In an elliptical trainer, each swinging leg ends in a 38 mm round tube, and this part joins that tube to the front pivot of a pedal arm, whose axis lies 58 mm below the tube's end and 27 mm behind its centre line. The pivot tube is 60 mm in diameter and measures 69.4 mm over its bushing flanges; it turns on a 25 mm axle, 70.4 mm long, which an M10 screw clamps at each end. The arm swings at every stride and pulls along the leg with up to 1,200 N, indoors, and 40,000 pieces are needed a year.

The load has to pass from one tube into both ends of an axle, so a U shape suits it. I fold it from a single 4 mm S235 blank, which saves two welds at the corners. The inside bend radius equals the thickness.

The sides stand 70.8 mm apart. The axle slips in with 0.4 mm to spare, the screws draw the sides onto it, and the bushings keep 1 mm of end play.

The leg tube is welded to the middle of the 48 mm long web. Shared evenly, the load puts 600 N on each side, 18.4 mm outside the tube's wall, so the web alone would see 600 x 18.4 / (48 x 4² / 6) = 86 MPa from bending. The pivot also lies 27 mm behind the tube's centre line, so each side twists the web with 600 x 27 = 16,200 Nmm. That would add a shear of 16,200 / (0.32 x 48 x 4²) = 66 MPa, and together they would make √(86² + 3 x 66²) = 143 MPa. S235 yields only at 235 MPa, but the edge of a fillet weld bears about 80 MPa over two million strides, so a bare web would be too weak for full load at every stride. I therefore put a rib under it, 6 mm thick and 15 mm deep, that runs from side to side beneath the tube's rear wall and is welded to the web and both sides. That wall pulls with 1,200 x (27 + 19) / 38 = 1,453 N, which bends the rib and the rear half of the web with 1,453 / 2 x 35.4 = 25,700 Nmm; their section modulus of 484 mm³ brings this to 53 MPa. The front wall pushes back with 253 N, which puts 253 / 2 x 35.4 / (24 x 4² / 6) = 70 MPa on the front half of the web, so both halves stay under 80 MPa. The rib clears the pivot tube by 9 mm. Its upper corners are cut off to clear the bends, and a spacer keeps the sides 70.8 mm apart while it is welded. A twist in the arm loads one side more, so the weld there is the place to watch in an endurance test.

The sides sweep back to the pivot and keep about 10 mm of metal round the 10.5 mm holes. The pivot tube clears the web by 24 mm. Powder coating follows welding.

The model, in CadQuery:

```python
"""Fork."""

from math import cos, radians

import cadquery as cq

PLATE = 4
PIVOT_HALF = 35
FORK_EYE = (-27, -58)
FORK_HALF = PIVOT_HALF + 0.4  # the screws draw the fork onto its axle, and leave the pedal arm's bushings 1 mm of end play
FORK_LEG = [(-24, -16, 10), (-52, -76, 15), (-8, -80, 18), (24, -30, 10)]
RIB_X, RIB_T, RIB_DEEP = -18, 6, 15  # its middle lies under the rear wall of the leg tube


def plate(corners, cuts=(), t=PLATE):
    """A flat blank with corners (x, y, radius) and punched holes (x, y, d)."""
    blank = cq.Workplane("XY").polyline([(x, y) for x, y, _ in corners]).close().extrude(t)
    for x, y, r in corners:
        if r:
            blank = blank.edges(cq.selectors.NearestToPointSelector((x, y, t / 2))).fillet(r)
    for x, y, d in cuts:
        blank = blank.cut(cq.Workplane("XY").center(x, y).circle(d / 2).extrude(t))
    return blank


def leg_corners(leg, t=PLATE):
    """The outline of a channel's leg, up to where its bend starts."""
    return [(leg[0][0], -2 * t, 0), *leg, (leg[-1][0], -2 * t, 0)]


half, t, leg = FORK_HALF, PLATE, leg_corners(FORK_LEG)

# The web and its two bends, of radius t inside and 2 * t outside
flat = half - t
mid = t * cos(radians(45))
web = (
    cq.Workplane("ZY")
    .workplane(offset=-leg[0][0])
    .moveTo(half + t, -2 * t)
    .threePointArc((flat + 2 * mid, -2 * t + 2 * mid), (flat, 0))
    .lineTo(-flat, 0)
    .threePointArc((-flat - 2 * mid, -2 * t + 2 * mid), (-half - t, -2 * t))
    .lineTo(-half, -2 * t)
    .threePointArc((-flat - mid, -2 * t + mid), (-flat, -t))
    .lineTo(flat, -t)
    .threePointArc((flat + mid, -2 * t + mid), (half, -2 * t))
    .close()
    .extrude(leg[0][0] - leg[-1][0])
)

right = plate(leg, [(*FORK_EYE, 10.5)]).translate((0, 0, half))
# The rib under the web, welded to it and to both sides; its upper corners are cut off to clear the bends
cut, foot = t + 1, -t - RIB_DEEP
rib = (
    cq.Workplane("ZY")
    .workplane(offset=-RIB_X - RIB_T / 2)
    .polyline([(-half, foot), (half, foot), (half, -t - cut), (half - cut, -t), (cut - half, -t), (-half, -t - cut)])
    .close()
    .extrude(RIB_T)
)
result = web.union(right).union(right.mirror("XY")).union(rib)
```
